Closing the back of a push-rod actuator, this cap covers the encoder and is also the stop for the lead screw, whose 4.6 mm tail must halt 16.5 mm behind the cap's mouth and may hit it with 600 N. The mouth sits on a 42 mm square bell with centring lips 38.16 mm across and 1.5 mm high, and with tapped M2.5 posts, 6 mm tall, at (16, 8.5) and (-16, -8.5) mm from the centre line; the encoder board and its socket reach back 12.6 mm, and a turning snout of 8.6 mm round the greased screw reaches 15 mm. The board is 29 mm round, with ears 8 mm wide out to 18.2 mm either side, and its socket starts 7.85 mm above the centre line. Four screw heads, 5.6 mm wide and 2.4 mm high, stand on the bell at 15.5 mm across and 15.5 mm up or down from the centre line. The motor's socket, 12.4 mm wide and 16.4 to 21.3 mm above the centre line, comes 2.4 mm into the cap, and its plug 4.6 mm. On top, a cable cover takes two M2 screws 11.8 mm behind the mouth, 8.8 mm either side of centre, wires come down between them, the whole may be 25 mm long, and the yearly number is 5,000.

The stop decides the material: the floor has to stay put through repeated homing, so this is an A380 die casting. The floor is 2.5 mm thick with a 0.5 mm pad where the screw lands. Its flat end covers about 10 mm², so 600 N presses with 60 MPa. Two M2.5 screws hold the cap, at 300 N or 88 MPa each.

Round the pad stands a well, 10 mm wide at the rim and 5 mm deep. The snout dips into it, so grease stays off the encoder.

Walls are 1.8 mm at the mouth and thicken toward the floor, because the inside has 2° of draft and the outside 0.8°. Inside, two pillars meet the bell's posts and carry the screws, whose heads sink into 1.5 mm seats. Two ribs under the top wall give the cover's screws more thread than the wall could. A notch 13.7 mm wide lets the wires down and clears the motor's socket by 0.5 mm a side.

The part in build123d (millimetres):

```python
"""Rear housing. Its mouth is at z = 0, its floor lies toward -Z, and Y is up.

COVER_SCREWS and MOTOR_BACK (the mouth) are measured along the centre line from the motor's front face.
"""

from math import cos, radians, sin, sqrt, tan
from build123d import *

FRAME = 42
FRONT_L, REAR_L, HOUSING_L, BELL_CORNER, BELL_ROUND, HOUSING_ROUND = 8.5, 9, 19.5, 4, 2.5, 1.2
EDGE = 0.3  # usual lead-in and edge break
M2 = (2, 0.4)
WALL = 1.8
CAST_ROUND = 0.8
ROOT_ROUND = 0.5
DRAFT_IN = 3
DRAFT_LONG_OUT = 0.8
DRAFT_LONG_IN = 2
NOTCH_W, NOTCH_FLOOR, NOTCH_ROUND, HOUSING_NOTCH_W, NOTCH_L = 13.2, 16, 1, 13.7, 13.5  # the leads' way up into the cover
HOUSING_POST = (16, 8.5)
HOUSING_POST_H = 6
PILLAR_D, PILLAR_HOLE_D, HEAD_SEAT_D, HEAD_SEAT_H = 5.6, 2.9, 5.3, 1.5
HOUSING_FLOOR, PAD_H = 2.5, 0.5  # the rear stop, which takes the screw's 600 N
WELL_D, WELL_L, WELL_WALL, WELL_DRAFT = 10, 5, 1.5, 4  # a closed well round it catches the screw's grease
RIB_W, RIB_DOWN, RIB_PAST = 4.2, 16.8, 2.8  # ribs for the cover's screws
SHEET = 0.5
STATOR_SHEETS = 44
COVER_SCREW_X = 8.8
COVER_SCREWS = (-35, -51.3)
STACK_L = STATOR_SHEETS * SHEET
STACK_FRONT = -FRONT_L
STACK_BACK = STACK_FRONT - STACK_L
MOTOR_BACK = STACK_BACK - REAR_L
HOUSING_POSTS = [(side * HOUSING_POST[0], side * HOUSING_POST[1]) for side in (1, -1)]
DOWN = (Align.CENTER, Align.CENTER, Align.MAX)


def slope(angle):
    return tan(radians(angle))


def polar(r, angle):
    return r * cos(radians(angle)), r * sin(radians(angle))


def turned(x, y, angle):
    c, s = polar(1, angle)
    return x * c - y * s, x * s + y * c


def frame_corners(width, corner):
    return [turned(width / 2, side * (width / 2 - corner), 90 * k) for k in range(4) for side in (-1, 1)]


def frame_outline(z, width, corner, radius):
    """A square with chamfered, rounded corners."""
    with BuildSketch(Plane.XY.offset(z)) as outline:
        Polygon(*frame_corners(width, corner), align=None)
        fillet(outline.vertices(), radius)
    return outline.sketch


def half_section(*points):
    """(radius, z) points, to be revolved about Z."""
    with BuildSketch(Plane.XZ) as section:
        Polygon(*points, align=None)
    return section.sketch


def tapered_pin(d, length, draft):
    """Section of a post or cored hole that is d across at z = 0 and widens over length (signed)."""
    return half_section((0, 0), (d / 2, 0), (d / 2 + abs(length) * slope(draft), length), (0, length))


def solid_of(section):
    with BuildPart() as round_body:
        revolve(section, Axis.Z)
    return round_body.part


def roots(builder, z, centres, d):
    """The circles in which posts of about that diameter stand on the face at z."""
    return [edge for edge in builder.edges().filter_by(GeomType.CIRCLE)
            if edge.radius < d / 2 + 1 and any((edge.arc_center - Vector(x, y, z)).length < 0.01 for x, y in centres)]


def notch(z, floor, width=NOTCH_W):
    with BuildSketch(Plane.XY.offset(z)) as way:
        with Locations((0, floor)):
            RectangleRounded(width, FRAME / 4, NOTCH_ROUND, align=(Align.CENTER, Align.MIN))
    return way.sketch


def cover_holes(z):
    return [Location((side * COVER_SCREW_X, FRAME / 2, z), (-90, 0, 0)) for side in (1, -1)]


def housing_casting():
    """The rear housing as it leaves the die; z = 0 is its mouth."""
    floor, pillar_tip = HOUSING_FLOOR - HOUSING_L, -HOUSING_POST_H
    rib_tip = COVER_SCREWS[1] - MOTOR_BACK + RIB_PAST
    well, rim, lean = WELL_D / 2, floor + PAD_H + WELL_L, WELL_L * slope(WELL_DRAFT)
    inner_corner = BELL_CORNER - 2 * WALL * (1 - sqrt(0.5))
    with BuildPart() as room:
        extrude(frame_outline(0, FRAME - 2 * WALL, inner_corner, BELL_ROUND), floor, taper=DRAFT_LONG_IN)
        # pillars for its own screws, and ribs for the cover's
        with BuildSketch(Plane.XY.offset(pillar_tip)):
            with Locations(*[(x + x / abs(x) * PILLAR_D / 2, y) for x, y in HOUSING_POSTS]):
                SlotCenterToCenter(PILLAR_D, PILLAR_D)
        extrude(amount=floor - pillar_tip, taper=-DRAFT_LONG_IN, mode=Mode.SUBTRACT)
        with BuildSketch(Plane.XY.offset(rib_tip)):
            with Locations((COVER_SCREW_X, RIB_DOWN), (-COVER_SCREW_X, RIB_DOWN)):
                RectangleRounded(RIB_W, RIB_W, CAST_ROUND, align=(Align.CENTER, Align.MIN))
        extrude(amount=floor - rib_tip, taper=-DRAFT_LONG_IN, mode=Mode.SUBTRACT)
        fillet(room.faces().sort_by(Axis.Z)[0].edges(), ROOT_ROUND)
        # the well for the lead screw's tail, whose floor is the rear stop
        revolve(half_section((0, floor), (well + WELL_WALL + lean, floor), (well + WELL_WALL, rim), (well + EDGE, rim), (well, rim - EDGE),
                             (well - lean, floor + PAD_H), (0, floor + PAD_H)), Axis.Z, mode=Mode.SUBTRACT)
        fillet(roots(room, floor, [(0, 0)], WELL_D + 2 * WELL_WALL) + roots(room, floor + PAD_H, [(0, 0)], WELL_D), ROOT_ROUND)
    with BuildPart() as housing:
        extrude(frame_outline(0, FRAME, BELL_CORNER, HOUSING_ROUND), -HOUSING_L, taper=DRAFT_LONG_OUT)
        chamfer(housing.faces().filter_by(Plane.XY).edges(), EDGE)
        add(room.part, mode=Mode.SUBTRACT)
        extrude(notch(0, NOTCH_FLOOR, HOUSING_NOTCH_W), -NOTCH_L, taper=DRAFT_IN, mode=Mode.SUBTRACT)
        with Locations(*[(x, y, HEAD_SEAT_H - HOUSING_L) for x, y in HOUSING_POSTS]):
            add(solid_of(tapered_pin(PILLAR_HOLE_D, HOUSING_L - HEAD_SEAT_H + pillar_tip, DRAFT_LONG_IN)), mode=Mode.SUBTRACT)
            add(solid_of(tapered_pin(HEAD_SEAT_D, -HEAD_SEAT_H, 2 * DRAFT_IN)), mode=Mode.SUBTRACT)
    return housing.part


with BuildPart() as housing:
    add(housing_casting())
    with Locations(*cover_holes(COVER_SCREWS[1] - MOTOR_BACK)):
        Cylinder(M2[0] / 2, FRAME / 2 - RIB_DOWN + 1, align=DOWN, mode=Mode.SUBTRACT)

result = housing.part
```
